We need the load-carrying part of a miniature rail carriage, 200,000 a year. Measure down from its table face and out from the rail's middle, in mm.

- Table: four M3 on 20 x 20, 3.5 full thread; a 4 high shoulder, corner radius to 0.4, touches one side at 13.5. Overall width 27.
- Rail: 12 wide, top 5 down. Nothing below 10.
- Balls: 2.381, one loaded row each side, 6.4 out, 7.5 down; they return unloaded 10.6 out, same height.
- Plastic cap on each end: M2 screws 7.3 out, 2.8 down, reaching 2.6 in. Oval pegs, 1.5 by 1 and 1.2 long, at 11.3 out, 3 down each side, and one at 2.2 out, 1.9 down, toward the shoulder at one end and away from it at the other.

It carries 5 kN down, up or sideways, indoors and oiled. Length up to 38.

Balls pressing at several GPa need a hard surface, and the legs need a tough core. So the body is 20MnCr5, milled soft from flat bar, carburised, then ground.

At 32.4 long it seats 13 balls a side. The last 3 mm of each raceway fall away by 0.03, so I count 11: 5000 / 22 / sin 45° = 321 N each.

Each raceway is a Gothic arch of two 1.286 arcs touching at 45°, so one row takes load both ways. The channel is 13.2 wide, 0.6 clear of the rail each side.

Return bores are 2.6, with 2.9 mouths so that balls enter without a step. The M3 holes are flat-bottomed at 5.25, which leaves 0.95 above the bores. One 1.6 drill serves both the M2 threads and the peg holes.

The top is relieved 0.3 between two mounting pads, and 0.5 chamfers clear the shoulder's corner. A shallow groove marks the shoulder side.

CAD program (CadQuery, mm):

```python
"""Body, drawn upside down: its table face lies at z = 0, and z grows down towards the rail. The shoulder is on the +y side."""

from math import cos, radians, sin, sqrt, tan
import cadquery as cq

BALL_D = 2.381
ROW_Y, ROW_Z = 6.4, 7.5  # centre line of a loaded row
TURN_R, PATH_D = 2.1, 2.6  # turns and return bores
RETURN_Y = ROW_Y + 2 * TURN_R
ARCH_R, CONTACT = 0.54 * BALL_D, 45  # Gothic arch of the raceways
ARCH_SHIFT = ARCH_R - BALL_D / 2
RUN_IN_L, RUN_IN = 3, 0.03  # each end of a raceway is ground away so far, so that a ball takes its load gradually
BODY_L, BODY_W, BODY_H, BODY_CHAMFER = 32.4, 27, 10, 0.5
CHANNEL_W, CHANNEL_CHAMFER, FLOOR_Z, FLOOR_R = 13.2, 0.3, 4.3, 1  # its walls are the raceways' shoulders
MARK_Y, MARK_R, MARK_DEEP = 9.5, 0.5, 0.2  # groove that marks the datum side
HOLLOW_W, HOLLOW_DEEP = 13, 0.3  # relief between the two mounting pads
MOUNT_PITCH, MOUNT_D, MOUNT_DEEP = 20, 3, 3.5  # mini block 12 long top: 4 x M3 on 20 x 20
MOUNT_THREAD, MOUNT_DRILL = 0.5, 2.5  # pitch and tap drill, which is flat-bottomed to spare the return bore's wall
SCREW_Y, SCREW_Z = 7.3, 2.8
END_DEEP, END_DRILL = 3.2, 1.6  # M2 for the end screws
TAP_LEAD, TAP_ROOM = 2, 1.5  # pitches tapped past the full thread, and drilled past the tap
PEG_Y, PEG_Z, MID_PEG, PEG_DRILLED = 11.3, 3, (2.2, 1.9), 1.8  # holes that locate the caps
MOUTH_D, DRILL_POINT = 2.9, 140  # lead-in at return bores and raceways, and the drills' point angle
SCREW_D = 2
SCREW_PITCH = 0.4
SIDES = (1, -1)


def both(y, z):
    """A place on each side of the rail."""
    return [(side * y, z) for side in SIDES]


PEGS = [*both(PEG_Y, PEG_Z), MID_PEG]


def raceway():
    """Gothic arch on the +y side: two arcs that touch the ball at the contact angle."""
    middle = ROW_Y - ARCH_SHIFT * cos(radians(CONTACT))
    drop = ARCH_SHIFT * sin(radians(CONTACT))
    half_width = sqrt(ARCH_R**2 - drop**2)
    return (
        cq.Workplane("YZ")
        .moveTo(middle - half_width, ROW_Z)
        .threePointArc((middle, ROW_Z + ARCH_R - drop), (middle + half_width, ROW_Z))
        .threePointArc((middle, ROW_Z - ARCH_R + drop), (middle - half_width, ROW_Z))
        .close()
    )


def raceways():
    """Both raceways, each with a run-in at either end."""
    track = raceway().extrude(BODY_L / 2 - RUN_IN_L)
    run_in = cq.Solid.extrudeLinear(track.faces(">X").val(), cq.Vector(RUN_IN_L, RUN_IN, 0))
    return track.union(cq.Workplane(obj=run_in)).mirror("YZ", union=True).mirror("XZ", union=True)


def point_length(d):
    return d / 2 / tan(radians(DRILL_POINT / 2))


def tap_depths(deep, pitch):
    """How deep the tap and the drill go for so much full thread."""
    return deep + TAP_LEAD * pitch, deep + (TAP_LEAD + TAP_ROOM) * pitch


def blind_hole(drill, point, tapped, drilled, thread=0):
    """A drilled hole along -z with its point, and its thread at the major diameter as far as the tap goes."""
    mouth = [(thread / 2, -tapped), (thread / 2, 0)] if thread else []
    return (
        cq.Workplane("XZ")
        .polyline([(0, 0), (0, -drilled - point), (drill / 2, -drilled), (drill / 2, -tapped), *mouth])
        .close()
        .revolve(360, (0, 0, 0), (0, 1, 0))
        .val()
    )


def groove(width, z):
    """A lengthwise bar with rounded corners, its foot at z."""
    return (
        cq.Workplane("XY")
        .box(BODY_L, width, BODY_H, centered=(True, True, False))
        .edges("|X")
        .fillet(FLOOR_R)
        .translate((0, 0, z))
    )


def place(tool, points):
    """The tool at each of the points."""
    return points.eachpoint(lambda loc: tool.moved(loc), True)


body = (
    cq.Workplane("XY")
    .box(BODY_L, BODY_W, BODY_H, centered=(True, True, False))
    .edges("|X")
    .chamfer(BODY_CHAMFER)
    .cut(groove(CHANNEL_W, FLOOR_Z))
)
body = (
    body.edges("|X")
    .edges(cq.selectors.BoxSelector((-1, -CHANNEL_W / 2 - 0.1, BODY_H - 0.1), (1, CHANNEL_W / 2 + 0.1, BODY_H + 0.1)))
    .chamfer(CHANNEL_CHAMFER)
)
body = body.cut(groove(HOLLOW_W, HOLLOW_DEEP - BODY_H))
mark = cq.Workplane("YZ").center(MARK_Y, BODY_H - MARK_DEEP + MARK_R).circle(MARK_R).extrude(BODY_L / 2, both=True)
returns = cq.Workplane("YZ").pushPoints(both(RETURN_Y, ROW_Z)).circle(PATH_D / 2).extrude(BODY_L / 2, both=True)
body = body.cut(mark).cut(raceways()).cut(returns)

lead_in = cq.Solid.makeCone(MOUTH_D / 2, 0, MOUTH_D / 2, cq.Vector(0, 0, 0), cq.Vector(0, 0, -1))
screw_hole = blind_hole(END_DRILL, point_length(END_DRILL), *tap_depths(END_DEEP, SCREW_PITCH), SCREW_D)
peg_hole = blind_hole(END_DRILL, point_length(END_DRILL), 0, PEG_DRILLED)
for side in SIDES:
    end = cq.Workplane(cq.Plane((side * BODY_L / 2, 0, 0), (0, side, 0), (side, 0, 0)))
    body = body.cut(place(lead_in, end.pushPoints([*both(RETURN_Y, ROW_Z), *both(ROW_Y, ROW_Z)])))
    body = body.cut(place(screw_hole, end.pushPoints(both(SCREW_Y, SCREW_Z))))
    body = body.cut(place(peg_hole, end.pushPoints(PEGS)))

mount_hole = blind_hole(MOUNT_DRILL, 0, *tap_depths(MOUNT_DEEP, MOUNT_THREAD), MOUNT_D)
underside = cq.Workplane(cq.Plane((0, 0, 0), (1, 0, 0), (0, 0, -1)))
body = body.cut(place(mount_hole, underside.rarray(MOUNT_PITCH, MOUNT_PITCH, 2, 2)))

result = body
```
